- Screens a photodiode and its fast amplifier (about 200 MHz) from the pulsed laser drivers on the same circuit board.
- Datum: the photodiode's centre on the board; y along its fibre.
- The photodiode is 6 mm wide and 6 mm high. Its body reaches y = 11. From there a fibre boot 3.4 mm across, its axis 3 mm above the board, runs on to y = 17.
- The amplifier needs at least 12 mm of length behind the photodiode, which ends at y = -3.
- Board edges: 8 mm to one side, and y = -19.
- A plastic tray lies 7 mm above the board.
- Joined electrically to the board's ground round its rim.
- 4,000 a year, indoors in a closed case.

Soldering to ground and bending sharply both suit nickel silver, which takes solder without plating. The can is 0.3 mm sheet, cut flat by laser and its four walls bent up together in a simple press tool.

Height is the tight dimension: 6 mm of photodiode under a tray at 7 mm. At 6.6 mm outside, the can has 0.3 mm over the diode and 0.4 mm under the tray. In plan it is 13 x 30 mm, which stays on the board and leaves about 14 mm behind the diode for the amplifier.

A notch of 5 x 5 mm in one end wall lets the can drop over the fibre boot after the diode is soldered. Each wall stops 1.1 mm short of the corner, so the four bends do not collide. These openings hardly matter electrically: at 200 MHz the wavelength is 1.5 m.

The model, in OpenSCAD:

```openscad
/*
Shield can, drawn upside down: z = 0 is the outside of its roof, and z runs toward the board.

x = y = 0 is the can's middle, which sits 2.5 mm behind the photodiode's centre, at y = -2.5 from the brief's datum.
*/

$fn = 96;

CAN = [13, 30, 6.6];
CAN_T = 0.3;
CAN_NOTCH = 5;

eps = 0.01;

// A flange that turns from +y to +z at the origin, on the underside of the sheet, with an inner radius of one thickness.
module flange(thick, high, long) {
    inner = thick;
    outer = 2 * thick;
    step = 360 / $fn;
    rotate([90, 0, 90])
        linear_extrude(long, center = true)
            polygon(concat(
                [[-eps, 0]],
                [for (a = [-90:step:0]) [outer * cos(a), outer + outer * sin(a)]],
                [[outer, high], [inner, high]],
                [for (a = [0:-step:-90]) [inner * cos(a), outer + inner * sin(a)]],
                [[-eps, thick]]
            ));
}

w = CAN[0];
long = CAN[1];
high = CAN[2];

module can() {
    difference() {
        union() {
            linear_extrude(CAN_T)
                square([w - 4 * CAN_T, long - 4 * CAN_T], center = true);
            for (side = [[0, long, w], [90, w, long], [180, long, w], [270, w, long]]) {
                turn = side[0];
                across = side[1];
                along = side[2];
                rotate([0, 0, turn])
                    translate([0, across / 2 - 2 * CAN_T, 0])
                        flange(CAN_T, high, along - 4 * CAN_T - 1);
            }
        }
        // for the pigtail's boot
        translate([0, long / 2, high - CAN_NOTCH])
            linear_extrude(CAN_NOTCH + eps)
                square([CAN_NOTCH, 2], center = true);
    }
}

can();
```
